- Carries the electronics in the base of a delivery robot, and the fan that blows over them.
- Datum: top of the floor plate, midway between the drive wheels; x rearward.
- Floor plate: four M5 threads at x = -285 and -75, y = ±151, under spacers 8 mm high.
- Units, M4 feet on y: computer 0 and two drives ±110, all at x = -278.5 and -161.5; fuse box 80, at x = -146 and -94; contactor 118 and converter 45, at x = -80 and -38.
- Circuit board: six M3 points, x = -142 and -42, y = -148, -78 and -8.
- Fan: 80 mm frame, M4 holes on a 71.5 mm square, centre 62 mm up, rear face at x = -298, blowing rearward.
- About 2.5 kg in all; the computer gives off up to 25 W.
- Room: x up to -18, y within ±180; from x = -77 rearward only within ±166, as the wheel carriers ride up and down there.
- Units are swapped from above.
- 100 a year.

The units are screwed down from above, and nobody can hold a nut underneath. So the shelf holds its own threads: pressed-in nuts, in 5.4 mm holes for M4 and 4.2 mm holes for the board's standoffs.

One sheet of 3 mm aluminium does both jobs. The flat part is 262 × 316 mm (268 mm long with the bend), and a tongue at its front edge folds up to hold the fan, which saves a bracket and its screws. The tongue is 92 mm wide, 6 mm more than the fan to each side, and has a 74 mm hole for the air.

Aluminium spreads the computer's heat and can stay bare in a dry base. The 3 mm is more than 2.5 kg asks for; it keeps the plate flat under the board and gives the nuts a full grip. Laser cutting places all the holes in one set-up, and there is a single bend. The four fixing holes are 5.5 mm, plain clearance for M5.

The model, in CadQuery:

```python
"""Shelf. Carries the electrics, and the fan on its upstand.

The origin is on the ground between the drive wheels, 128 below the top of the floor plate.
"""

import math
import cadquery as cq

LEFT, RIGHT = -1, 1
SIDES = (LEFT, RIGHT)
T_DECK = 3
CLEAR = {3: 3.4, 4: 4.5, 5: 5.5, 6: 6.6, 8: 9}
CLINCH_HOLE = {3: 4.2, 4: 5.4, 5: 6.4}
Z_CHASSIS = 128
SHELF_X, SHELF_HALF, SHELF_RISE = (-298, -30), 158, 8
Z_SHELF = Z_CHASSIS + SHELF_RISE + T_DECK
FAN_W, FAN_HOLES, Z_FAN = 80, 71.5, 190  # 80 mm fan
BOARD_AT = (-92, -78)
BOARD_HOLES = [(x, y) for x in (-50, 50) for y in (-70, 0, 70)]
COMPUTER, SERVO, FUSE_BOX, CONTACTOR, CONVERTER = (105, 130, 52), (105, 70, 34), (40, 110, 36), (30, 44, 52), (30, 66, 30)
COMPUTER_AT, SERVO_AT, FUSE_BOX_AT, CONTACTOR_AT, CONVERTER_AT = (-220, 0), (-220, 110), (-120, 80), (-59, 118), (-59, 45)


def feet(middle, size):
    return [(middle[0] + s * (size[0] / 2 + 6), middle[1]) for s in SIDES]


SERVOS = [(SERVO_AT[0], s * SERVO_AT[1]) for s in SIDES]
SHELF_SCREWS = [(x, s * (SHELF_HALF - 7)) for s in SIDES for x in (-285, -75)]
UNIT_SCREWS = [p for m, size in ((COMPUTER_AT, COMPUTER), *((m, SERVO) for m in SERVOS), (FUSE_BOX_AT, FUSE_BOX), (CONTACTOR_AT, CONTACTOR), (CONVERTER_AT, CONVERTER)) for p in feet(m, size)]
BOARD_SCREWS = [(BOARD_AT[0] + x, BOARD_AT[1] + y) for x, y in BOARD_HOLES]

(x0, x1), y, z, wall = SHELF_X, SHELF_HALF, Z_SHELF, FAN_W / 2 + 6
r_in, r_out = T_DECK, 2 * T_DECK  # bend radii
xb, zb = x0 + r_out, z - T_DECK + r_out  # bend centre
c45 = math.sqrt(0.5)

# The floor stops at the bend line over its full width
plate = cq.Workplane("XY", origin=(xb, 0, z - T_DECK)).box(x1 - xb, 2 * y, T_DECK, centered=(False, True, False))

# Upstand with its bend
upstand = (
    cq.Workplane("XZ")
    .moveTo(xb, zb - r_out)
    .threePointArc((xb - r_out * c45, zb - r_out * c45), (x0, zb))
    .lineTo(x0, Z_FAN + wall)
    .lineTo(x0 + T_DECK, Z_FAN + wall)
    .lineTo(x0 + T_DECK, zb)
    .threePointArc((xb - r_in * c45, zb - r_in * c45), (xb, zb - r_in))
    .close()
    .extrude(wall, both=True)
    .edges("|X")
    .fillet(6)
)

shelf = plate.union(upstand)

# Fan opening and screws
fan_plane = cq.Workplane("YZ", origin=(x0, 0, Z_FAN))
shelf = shelf.cut(fan_plane.circle((FAN_W - 6) / 2).extrude(T_DECK))
shelf = shelf.cut(fan_plane.rarray(FAN_HOLES, FAN_HOLES, 2, 2).circle(CLINCH_HOLE[4] / 2).extrude(T_DECK))

# Screws through the floor
top = cq.Workplane("XY", origin=(0, 0, z))
shelf = shelf.copyWorkplane(top).pushPoints(SHELF_SCREWS).hole(CLEAR[5])
shelf = shelf.copyWorkplane(top).pushPoints(UNIT_SCREWS).hole(CLINCH_HOLE[4])
shelf = shelf.copyWorkplane(top).pushPoints(BOARD_SCREWS).hole(CLINCH_HOLE[3])

result = shelf
```
